This is the spine of a waiter robot: it carries the shoulders, and through them two food trays held out in front.

Heights are from the top of its foot plate, which is 130 mm square and has a 24 mm hole in its middle that vents the spine. The underside of the shoulder cross-tube, 38.1 mm square, lies at 838 mm. A plate that supports the plastic torso surrounds the spine from 540 to 544.5 mm. Foot plate, torso plate and cross-tube are all mild or structural steel and will be joined to it permanently.

With full trays and a guest leaning on one corner, the spine takes 109 N m forwards and 31 N m sideways at once. The top should not move forward more than 5 mm under that. The torso is lowered over the spine through a slot 42 mm from front to back. Cables run up beside it, so they need room around it. We build 200 robots a year, for indoor use.

Bending comes from two directions at once, and three steel pieces have to be welded on squarely. A square tube suits both, and gives the cables a flat side to run along.

I take 38.1 mm tube with a 1.9 mm wall. It matches the cross-tube's width, so their front and back faces lie flush, and it passes the 42 mm slot with about 2 mm on each side. The cross-tube's corners are rounded to 4 mm, so the spine's front and back walls stop short of it, by 0.6 mm inside and 4 mm outside. The top weld must fill that groove, flush with the faces, because these two walls carry most of the forward bending. With its rounded corners its section modulus is 2,980 mm³, so 109 and 31 N m together give 47 MPa, well under the 235 of mild steel. There is no need for a stronger grade.

Stiffness is the closer limit. With 109 N m along its length the top moves 109,000 × 838² / (2 × 210,000 × 56,800), or about 3 mm, of the 5 allowed.

The piece is one square saw cut at each end, 838.1 mm apart, with no holes. It is powder-coated after welding.

CAD program (FreeCAD, mm):

```python
"""Column."""

import FreeCAD as App
import Part
from FreeCAD import Vector

THICK_PLATE, PLATE, THICK_SHEET, SHEET = 7.94, 4.76, 3.04, 1.9
CHASSIS_Z = 67
CHASSIS_TOP = CHASSIS_Z + THICK_PLATE
POST_LENGTH = 104
MID_DECK_Z = CHASSIS_TOP + POST_LENGTH
MID_DECK_TOP = MID_DECK_Z + THICK_SHEET
TOP_DECK_Z = MID_DECK_TOP + POST_LENGTH
TOP_DECK_TOP = TOP_DECK_Z + PLATE
TUBE = 38.1
TUBE_CORNER = 4
STUB = 31.75
COLUMN_Z = TOP_DECK_TOP + PLATE
SHOULDER_Z = 1153
BAR_WALL = 2.8
BAR_TOP = SHOULDER_Z + STUB / 2 + BAR_WALL  # top of the shoulder cross-tube; the arms' square ends sit inside it, against its top wall


def rounded_bar(size, corner, length):
    bar = Part.makeBox(size, size, length, Vector(-size / 2, -size / 2, 0))
    return bar.makeFillet(corner, [e for e in bar.Edges if e.BoundBox.ZLength > length / 2])


def square_tube(size, wall, length):
    outer = rounded_bar(size, TUBE_CORNER, length)
    inner = rounded_bar(size - 2 * wall, TUBE_CORNER - wall, length)
    return outer.cut(inner)


column = square_tube(TUBE, SHEET, BAR_TOP - TUBE - COLUMN_Z)

result = column
Part.show(result)
```
